- Floor leg of a free-standing arm trainer; two lie parallel and keep it from tipping sideways.
- A beam 90 mm wide crosses the leg's top at mid-length. A bracket on each side of the beam is held to the leg's top by one M8 bolt on the centre line, 73 mm from the middle.
- The whole machine weighs about 22.5 kg. Its centre of mass lies up to 25 mm off the leg's middle.
- A sideways pull of 55 N, 880 mm above the floor, must not tip it.
- The machine may take up 650 mm of floor along the legs.
- Dry indoor floors; moved by hand between rooms.
- Ten a year.

Tipping sets the length. The weight is 22.5 x 9.81 = 221 N, and a 55 N pull at 880 mm makes 48.4 N m, so the floor contact must reach 48.4 / 221 = 219 mm beyond the centre of mass. With the 25 mm offset that is 244 mm from the middle, or 488 mm in all. I make the leg 560 mm. The stand then tips at 221 x 255 / 880 = 64 N, and the leg stays well inside the 650 mm of floor.

Stock 45 x 45 slot profile in 6063-T6 gives a flat underside and a slot along the top's centre line. The brackets' T-bolts drop into that slot, so their 73 mm positions need no drilling and can be trimmed at assembly. Sawing to length is the only operation.

The part in CadQuery (millimetres):

```python
"""Leg, drawn on end: z runs along it from mid-length, and its top faces +y."""

import cadquery as cq

CELL, SLOT, LIP, SLOT_DEPTH, CORE_HOLE, PROFILE_R = 45, 10, 4.5, 13, 10, 3  # profiles of the 45 series, slot 10
LEG_LENGTH = 560


def t_slot(opening, lip, width, shoulder, floor, depth):
    """A slot that opens upward at y = 0."""
    half = [(opening / 2, 1), (opening / 2, -lip), (width / 2, -lip), (width / 2, -shoulder), (floor / 2, -depth)]
    corners = half + [(-x, y) for x, y in half[::-1]]
    return cq.Workplane("XY").polyline(corners).close().extrude(LEG_LENGTH / 2, both=True)


body = (
    cq.Workplane("XY")
    .box(CELL, CELL, LEG_LENGTH)
    .edges("|Z")
    .fillet(PROFILE_R)
    .faces(">Z")
    .workplane()
    .hole(CORE_HOLE)
)

slot = t_slot(SLOT, LIP, 20, 8.5, 11, SLOT_DEPTH).translate((0, CELL / 2, 0))
for turn in (0, 90, 180, 270):
    body = body.cut(slot.rotate((0, 0, 0), (0, 0, 1), turn))

corner_hollows = (
    cq.Workplane("XY")
    .rarray(CELL - 13, CELL - 13, 2, 2)
    .rect(7.6, 7.6)
    .extrude(LEG_LENGTH / 2, both=True)
    .edges("|Z")
    .fillet(1.5)
)

result = body.cut(corner_hollows)
```
